Inside the rear of a sheet steel air duct, something must carry a 130 mm axial fan in its casing, together under 2 kg. The duct is 151 × 145 mm inside, with chamfered corners whose inner faces lie 88.9 mm from its middle. The fan's casing has a 133 mm bore and bolts on from behind with four M4 screws on a 158 mm circle, at 30, 150, 210 and 330° from the horizontal. Its flange bears 8 mm inside the duct's rear edge, and a stop on the duct's floor lies 11 mm inside that edge. The fan must come off without access from the front. Production is 3,000 a year, and the duct is coated after this part is in.

The 3 mm between flange and stop set the thickness. DC01 of that gauge is laser cut, bent and spot welded into the duct. M4 threads tapped in it have four turns, enough for a light fan, and the screws need no nuts in front. The threads are plugged while the duct is coated.

The plate is 149.4 × 143.4 mm, 0.8 mm clear of the duct's four main walls, which takes up the folds' errors there. Its 134 mm opening stays just outside the casing's bore and leaves 4.7 mm of plate at top and bottom.

Four tabs, 22 mm wide and 22 mm long, are bent forward with a 3 mm inside radius and stand 88.6 mm from the duct's middle, 0.3 mm clear of its chamfers. Each takes one spot weld, whose electrodes press that gap shut. Tabs right on the chamfers, at 88.9 mm, would have no play, and a fold that is slightly out would jam the plate on its way in. The corners have the most room for tabs outside the opening.

CAD program (OpenSCAD, mm):

```openscad
// Fan plate. Its tabs are welded to the four chamfers of the duct, whose sizes are named SHROUD here.
//
// z = 0 is the plate's rear face, 8 mm inside the duct's rear edge; +Z points forward and +Y up.

$fn = 96;

COVER_SCREW_ANGLES = [30, 150, 210, 330];
SHROUD_W = 155;
SHROUD_H = 149;
SHROUD_CHAMFER = 23.5;
SHROUD_T = 2;
FAN_PLATE_T = 3;
FAN_SCREW_PCD = 158;
FAN_PLATE_PLAY = 0.8;
FAN_TAB_W = 22;
FAN_TAB_L = 22;
FAN_TAB_BEND_R = 3;
FAN_TAB_PLAY = 0.3;  // for the folds' errors at the chamfers; the welding electrodes press it shut
FAN_BORE = 133;

DIAGONALS = [45:90:315];
FAN_TAB_R = (SHROUD_W / 2 + SHROUD_H / 2 - SHROUD_CHAMFER) * cos(45) - SHROUD_T - FAN_TAB_PLAY;
FAN_TAB_ROOT_R = FAN_TAB_R - FAN_PLATE_T - FAN_TAB_BEND_R;

function arc(centre, r, from, to, steps = 24) =
    [for (i = [0:steps]) let (a = from + (to - from) * i / steps) centre + r * [cos(a), sin(a)]];

// The plate in the flat, inside its four tabs.
module fan_plate_sketch() {
    difference() {
        intersection() {
            square([SHROUD_W - 2 * (SHROUD_T + FAN_PLATE_PLAY), SHROUD_H - 2 * (SHROUD_T + FAN_PLATE_PLAY)],
                   center = true);
            rotate(45) square(2 * FAN_TAB_ROOT_R - 3, center = true);
        }
        circle(d = FAN_BORE + 1, $fn = 360);
        for (angle = COVER_SCREW_ANGLES)
            rotate(angle) translate([FAN_SCREW_PCD / 2, 0]) circle(d = 4);
    }
}

// A tab's section: x points outward and y forward. Its root reaches into the plate.
module tab_sketch() {
    t = FAN_PLATE_T;
    r = FAN_TAB_R;
    root = FAN_TAB_ROOT_R - 3;
    bend = [FAN_TAB_ROOT_R, t + FAN_TAB_BEND_R];
    polygon(concat(
        [[root, 0]],
        arc(bend, FAN_TAB_BEND_R + t, -90, 0),
        [[r, FAN_TAB_L], [r - t, FAN_TAB_L]],
        arc(bend, FAN_TAB_BEND_R, 0, -90),
        [[root, t]]
    ));
}

union() {
    linear_extrude(FAN_PLATE_T) fan_plate_sketch();
    for (angle = DIAGONALS)
        rotate([0, 0, angle]) rotate([90, 0, 0])
            linear_extrude(FAN_TAB_W, center = true) tab_sketch();
}
```
